- Battery door of a toy, and base of its solar panel's bracket. It opens without tools, but only by two actions at once.
- Datum: the toy's spin axis, with z = 0 on the ledge where the door lies, x forward; mm.
- Opening: rear edge x = 12.8, sides y = ±40.6. The front edge is x = 23.5 at the sides, steps to x = 30.4 at y = ±24.3 and bows out to x = 36.8 in the middle. Beyond that, the roof's underside is at z = 1.4.
- Two dummy catches of the roof jut back into the opening, to x = 21.3 at y = ±27.5 to ±33.7.
- The ledge along the rear edge ends at x = 15.2 and is 1.2 thick.
- Fixed lugs behind the rear edge: x = 8.5 to 12.8, from y = ±24.6 outwards, undersides z = -8.2.
- A wheel of 28 diameter turns about the axis at z = 9.0. The door must open past it.
- Bracket: a foot 3 thick and 5.6 wide, at x = 16.6 to 22.2, y = 15.6. It needs its shoulder at z = 8.4 and hooks under the door.
- It carries 9 g, plus a child's hand setting the panel.
- 100,000 a year.

Two latches that must be pinched together while the door is lifted answer the safety rule without a screw. The door is an ABS plate, 1.4 mm thick.

A tongue at its nose slips under the roof, and the plate swings up about it. A scallop of 29.4 mm diameter in the rear edge lets it pass the wheel.

The latches hang 9.9 mm down behind the rear edge and catch at 8.3 mm. They are 1.1 mm thick and 5.8 mm wide. To pass the lugs they bend by 0.69 mm. That strains them by 1.5 x 1.1 x 0.69 / 69 = 1.7 % and takes about 5 N each. Two ribs under the plate bear against the rear ledge and keep the tongue from creeping out.

The bracket's socket rises 7 mm above the plate. Only its top 3 mm grips, with crush ribs. Below that it is cored out from underneath, which keeps the walls thin and lets the bracket's hook through.

CAD program (build123d, mm):

```python
"""Deck. Origin under the deck's plate, on the spin axis. To change the cells its two latches are pinched together and lifted, and the tongue is drawn out."""

import math
from build123d import *

WALL, THIN_WALL, RIB_T = 1.4, 1.2, 1
DRAFT = 1
CORE_DRAFT = 0.6  # bosses, ribs and slots
SEAM = 0.1  # gap between neighbouring shells
PLAY = 0.2
SLIP = 0.1
TIGHT = 0.05
CRUSH_W = 0.4
CRUSH_RAMP = 0.5
PILOT = 0.7
LEAD_IN, FINE_LEAD_IN, SEAT_L = 0.3, 0.2, 3
HOOK_W, HOOK_T, HOOK_CATCH, HOOK_LEAD, HOOK_BARB = 3.6, 1.1, 7, 1.6, 0.5  # the toy's common hook; the latches share its thickness and lead-in
BARB_LAND = 0.3
LINE_W = 1
LINE_DEEP = 0.4
RING_R = 52.5
FRONT_REAR_X, FRONT_HALF = 12.8, 40.5
DECK_Z = 8  # the plate's top, above the tops of the fixed lugs
DECK_NOSE_X, DECK_SHOULDER, DECK_WING_X = 36.7, (30.3, 24.2), 23.4
DECK_LEDGE, DECK_GROOVE_Y = 1, 12.2
CATCH_X = (21.2, 25.2)
CATCH_Y = (27.4, 33.8)
CATCH_SLIT_L = 3.4
DECK_TONGUE = (1.4, 8)
DECK_STOP_Y, DECK_STOP_L = 10, 4  # two ribs behind which the rear ledge keeps the tongue in
DECK_LATCH_X, DECK_LATCH_Y, DECK_TAB_W, DECK_BARB = (6.7, 12.5), 24.5, 4.5, 0.7  # two latches behind the rear wall, 5 N each
KEEPER = (3, 1.6)
DECK_CATCH = DECK_Z - WALL + KEEPER[1] + SEAM
DECK_SCALLOP_D = 29.4
POST_AT, POST_D, POST_BORE, POST_H, POST_SLIT_H = (18.2, 0), 4.4, 2.2, 6.5, 3
SOCKET_X, SOCKET_Y, SOCKET_H, SOCKET_WINDOW = (15.4, 23.4), (12.9, 18.3), 7, (3, 2.6, 2.8)
SOCKET_RIBS = (17.8, 21)
BRACKET_Y = sum(SOCKET_Y) / 2
BRACKET_T = 3


def polar(radius, angle, about=(0, 0)):
    return (about[0] + radius * math.cos(math.radians(angle)), about[1] + radius * math.sin(math.radians(angle)))


DECK_HOOKS = [((sum(DECK_LATCH_X) / 2, way * DECK_LATCH_Y), way * 90) for way in (1, -1)]


def outline(points):
    """A polygon; a third number rounds that corner."""
    with BuildSketch() as sketch:
        Polygon(*[p[:2] for p in points], align=None)
        for x, y, radius in (p for p in points if len(p) == 3):
            fillet(sketch.vertices().sort_by_distance((x, y, 0))[0], radius)
    return sketch.sketch


def field(xs, ys, radius=0):
    """A rectangle between two values of x and two of y."""
    return outline([(xs[i], ys[j], radius)[:3 if radius else 2] for i, j in ((0, 0), (1, 0), (1, 1), (0, 1))])


def patch(at, size, angle=0):
    """A rectangle about a point."""
    with BuildSketch() as sketch:
        with Locations(at):
            Rectangle(*size, rotation=angle)
    return sketch.sketch


def disc(at, diameter):
    with BuildSketch() as sketch:
        with Locations(at):
            Circle(diameter / 2)
    return sketch.sketch


def inset(shape, by):
    with BuildSketch() as sketch:
        add(shape)
        offset(amount=-by, kind=Kind.INTERSECTION)
    return sketch.sketch


def drafted(shape, z0, z1, angle=DRAFT, edge=0):
    """The outline at z0, drawn to z1 and narrowing by the draft angle; edge rounds the far end."""
    way = 1 if z1 > z0 else -1
    with BuildPart() as prism:
        extrude(Pos(0, 0, z0) * shape, amount=abs(z1 - z0), dir=(0, 0, way))
        if angle:
            draft([f for f in prism.faces() if abs(f.normal_at().Z) < 0.5], Plane((0, 0, z0), z_dir=(0, 0, way)), angle)
        if edge:
            fillet(prism.edges().group_by(Axis.Z)[-1 if way > 0 else 0], edge)
    return prism.part


def straight(shape, z0, z1):
    return drafted(shape, z0, z1, 0)


def turned(profile, at=(0, 0)):
    """A body of revolution about an upright axis, from (radius, z) corners."""
    with BuildPart() as body:
        revolve(Plane.XZ * outline(profile), Axis.Z)
    return Pos(*at) * body.part


def bore(at, diameter, z0, z1, lead=LEAD_IN, seat=SEAT_L):
    """A hole from its chamfered mouth at z0 to z1. A deep one is straight only over its seat, at the far end, and has draft elsewhere."""
    r, way = diameter / 2, math.copysign(1, z1 - z0)
    rest = max(abs(z1 - z0) - seat, 0)
    taper = rest * math.tan(math.radians(CORE_DRAFT))
    if rest < 0.5:
        wall = [(r + lead, z0), (r, z0 + way * lead), (r, z1)]
    else:
        wall = [(r + taper + lead, z0), (r + taper, z0 + way * lead), (r, z1 - way * seat), (r, z1)]
    return turned([(0, z0), *wall, (0, z1)], at)


def across(shape, y0, y1):
    """An outline in x and z, drawn along y."""
    with BuildPart() as prism:
        extrude(Plane.XZ.offset(-y0) * shape, amount=y1 - y0, dir=(0, 1, 0))
    return prism.part


def crush_ribs(at, diameter, z0, z1, angles=(90, 210, 330), tight=TIGHT):
    """Ribs in a slip fit, which grip a peg or shaft of this size: from their ramps at z0 to z1."""
    land, back = (diameter - tight) / 2, diameter / 2 + SLIP
    with BuildSketch() as bars:
        for angle in angles:
            add(patch(polar(land, angle, at), (RIB_T, CRUSH_W), angle))
    with BuildPart() as ribs:
        add(turned([(back, z0), (land, z0 + math.copysign(CRUSH_RAMP, z1 - z0)), (land, z1), (back, z1)], at))
        add(straight(bars.sketch, z0, z1), mode=Mode.INTERSECT)
    return ribs.part


def hook_place(at, outward):
    """Origin on the outer edge of a tab, at the root of a latch; x points out."""
    return Location((*at, 0), (0, 0, outward))


def hook_lane(width, depth):
    """What a hook lies in, with its draft."""
    return drafted(field((-2 * HOOK_T, 2 * HOOK_T), (-width / 2, width / 2)), 0, -depth, CORE_DRAFT)


def hook(width=HOOK_W, catch=HOOK_CATCH, reach=HOOK_BARB):
    """It hangs from the edge of a tab of the plate. Its barb points out, clear of all above it, so that the mould draws straight."""
    lean, tip = catch * math.tan(math.radians(CORE_DRAFT)), catch + HOOK_LEAD
    barb = lean + reach
    with BuildPart() as arm:
        add(across(outline([(-HOOK_T, 0), (0, 0), (lean, -catch), (barb, -catch), (barb, -catch - BARB_LAND), (0, -tip), (SEAM - HOOK_T, -tip)]), -width, width))
        add(hook_lane(width, tip), mode=Mode.INTERSECT)
    return arm.part


def deck_plan(grow=0.0):
    """The deck's outline, with the notches for the two catches."""
    x, y = DECK_SHOULDER
    half = [(x, y), (DECK_WING_X, y), (DECK_WING_X, CATCH_Y[0]), (CATCH_X[0], CATCH_Y[0]), (CATCH_X[0], CATCH_Y[1]),
            (DECK_WING_X, CATCH_Y[1]), (DECK_WING_X, FRONT_HALF), (FRONT_REAR_X, FRONT_HALF)]
    with BuildSketch() as plan:
        with BuildLine():
            Polyline(*half, *[(u, -v) for u, v in half[::-1]])
            ThreePointArc((x, -y), (DECK_NOSE_X, 0), (x, y))
        make_face()
        if grow:
            offset(amount=grow, kind=Kind.INTERSECTION)
    return plan.sketch


def socket_core():
    """The socket is cored out from below, up to the seat that grips the bracket."""
    deep, wide, high = SOCKET_WINDOW
    with BuildPart() as core:
        add(drafted(inset(bracket_seat(), -SEAM / 2), 0, WALL + SOCKET_H - SEAT_L, CORE_DRAFT))
        add(drafted(patch((SOCKET_X[1] + SEAM - deep / 2, BRACKET_Y), (deep, wide)), 0, WALL + high, CORE_DRAFT))  # window in its front
    return core.part


def bracket_seat():
    return patch((sum(SOCKET_X) / 2, BRACKET_Y), (SOCKET_X[1] - SOCKET_X[0] - 2 * THIN_WALL + SLIP / 2, BRACKET_T + SLIP))


stop_x = FRONT_REAR_X + WALL + DECK_LEDGE + PLAY
with BuildSketch() as plate:
    add(deck_plan())
    Circle(DECK_SCALLOP_D / 2, mode=Mode.SUBTRACT)
    for way in (1, -1):
        add(field((DECK_LATCH_X[0], stop_x), (way * (DECK_LATCH_Y - DECK_TAB_W), way * DECK_LATCH_Y)))
        for y in (CATCH_Y[0], CATCH_Y[1] - LINE_W):
            add(field((CATCH_X[0] - CATCH_SLIT_L, CATCH_X[0]), (way * y, way * (y + LINE_W))), mode=Mode.SUBTRACT)
with BuildPart() as deck:
    extrude(plate.sketch, amount=WALL)
    add(straight(patch((DECK_NOSE_X, 0), (2 * DECK_TONGUE[0], DECK_TONGUE[1])), 0, WALL - SEAM))
    for way in (1, -1):
        add(straight(field((0, RING_R), (way * DECK_GROOVE_Y - LINE_W / 2, way * DECK_GROOVE_Y + LINE_W / 2)), WALL - LINE_DEEP, WALL), mode=Mode.SUBTRACT)
        add(straight(patch((stop_x + RIB_T / 2, way * DECK_STOP_Y), (RIB_T, DECK_STOP_L)), 0, -RIB_T))
    for place in DECK_HOOKS:
        add(hook_place(*place) * hook(DECK_LATCH_X[1] - DECK_LATCH_X[0], DECK_CATCH, DECK_BARB))
    add(drafted(disc(POST_AT, POST_D), WALL, WALL + POST_H))
    add(bore(POST_AT, POST_BORE, WALL + POST_H, WALL, FINE_LEAD_IN), mode=Mode.SUBTRACT)
    add(straight(patch(POST_AT, (2 * POST_D, LINE_W)), WALL + POST_H, WALL + POST_H - POST_SLIT_H), mode=Mode.SUBTRACT)
    add(drafted(field(SOCKET_X, SOCKET_Y), WALL, WALL + SOCKET_H, CORE_DRAFT))
    add(straight(bracket_seat(), WALL + SOCKET_H, WALL + SOCKET_H - SEAT_L), mode=Mode.SUBTRACT)
    for x in SOCKET_RIBS:
        add(crush_ribs((x, BRACKET_Y), BRACKET_T, WALL + SOCKET_H - PILOT, WALL + SOCKET_H - SEAT_L, (90, 270)))
    add(socket_core(), mode=Mode.SUBTRACT)

result = deck.part
```
